This part is the outer spar of a wing on a desk-model rover that buyers bolt together.

- Three M4 screws pass through it in a straight line, at 0, 40 and 80 mm from the first. They join it to a front diagonal, a rib and a tip diagonal, all lying on top of it.
- Plastic panels lie beneath, with a row of holes every 10 mm on the same line. Owners add parts there, so that pitch must stay usable.
- It lies level with an inner spar 0.8 mm thick, under the same rib.
- The panels' edge runs 5.1 mm outside the screw line and beyond the end screws. Stay within it.
- Worst load: 1.5 N down at the 80 mm screw, with the rib holding at 40 mm.
- Indoor use, much handled, bright metal look.
- 60,000 a year.

The rib lies across both spars, so this one takes the same 0.8 mm thickness. I choose DC01 steel, which pierces cleanly.

Holes of 4.3 mm clear M4. There are nine, one every 10 mm, so the three working screws fall on the pitch and the other six stay free for the owner.

The width is 9.6 mm with fully rounded ends. That keeps every edge 4.8 mm from a hole centre, inside the panel's 5.1, and leaves no corners to catch a finger. The length comes to 89.6 mm.

At a hole 5.3 mm of width is left, a section modulus of 5.3 x 0.8²/6 = 0.57 mm³. The load gives 1.5 x 40 = 60 N mm, or about 106 MPa, which DC01 stands without a permanent bend.

At 60,000 a year a progressive die pays. Tumbling takes off the burr, and nickel plating keeps the part bright.

The part in build123d (millimetres):

```python
"""Strip 9."""

from build123d import *

PITCH = 10
T = 0.8  # as thick as the inner spar: the rib lies across both
WIDTH = 9.6
HOLE = 4.3  # clearance for M4
holes = 9
slot = 0

span = (holes - 1) * PITCH + slot
with BuildPart() as part:
    with BuildSketch():
        with Locations((span / 2, 0)):
            SlotCenterToCenter(span, WIDTH)
        with GridLocations(PITCH, 0, holes, 1, align=(Align.MIN, Align.CENTER)):
            Circle(HOLE / 2, mode=Mode.SUBTRACT)
        if slot:
            with Locations((span - slot / 2, 0)):
                SlotCenterToCenter(slot, HOLE, mode=Mode.SUBTRACT)
    extrude(amount=T)

result = part.part
```
